This part is the socket that holds a satellite receiver's pin on top of a field robot. The receiver comes off at the end of the day, and the socket stays.

Datum: the flat seat below, 46 mm across, with a 6.6 mm hole in its middle.

- An M6 socket-head screw goes down through this part and the seat into a nut. Its head is 10 mm across and 6 mm high, and must not stand in the pin's way.
- The pin has a shank 10.94 mm across and 12 mm long, under a collar of 14 mm that rests on the top face.
- The pin must neither turn nor lift while the receiver is screwed on or driven about. One hex key frees it.
- The receiver pushes sideways with 20 N, 175 mm above the collar.
- Room: 64 mm across, 30 mm high. It is in plain sight, in sun and paint mist.
- Yearly need: 150.

One bore does two jobs. At 11 mm it guides the pin with 0.06 mm of play and also passes the 10 mm screw head. It stops 3 mm above the seat, and that floor takes the M6 screw. The head ends 9 mm up. In a body 23 mm high the pin's tip is at 11 mm, so 2 mm stay free between them.

An M4 cross thread, 17 mm up, meets the middle of the shank and locks it against turning and lifting. The body is 38 mm across, so that thread runs through 13.5 mm of wall. The wide foot also keeps the mount steady: 20 × 200 = 4 N m over a 19 mm radius is only 210 N against the screw.

It is turned and bored from aluminium, cross-tapped in a jig and anodised black. The top edge has a 1 mm chamfer.

CAD program (build123d, mm):

```python
"""Mount body."""

from build123d import *

MOUNT_D = 38
MOUNT_H = 23
PIN_D = 11
PIN_LOCK = 17
CLEAR = {3: 3.4, 4: 4.5, 5: 5.5, 6: 6.6, 8: 9, 10: 11}
LOW = (Align.CENTER, Align.CENTER, Align.MIN)
CUT = Mode.SUBTRACT


def rod(d, start, end):
    way = Vector(end) - Vector(start)
    return Solid.make_cylinder(d / 2, way.length, Plane(start, z_dir=way))


MOUNT_FLOOR = 3

with BuildPart() as body:
    Cylinder(MOUNT_D / 2, MOUNT_H, align=LOW)
    chamfer(body.edges().group_by(Axis.Z)[-1], 1)
    with Locations((0, 0, MOUNT_H)):
        CounterBoreHole(CLEAR[6] / 2, PIN_D / 2, MOUNT_H - MOUNT_FLOOR)
    add(rod(4, (0, 0, PIN_LOCK), (-MOUNT_D, 0, PIN_LOCK)), mode=CUT)

result = body.part
```
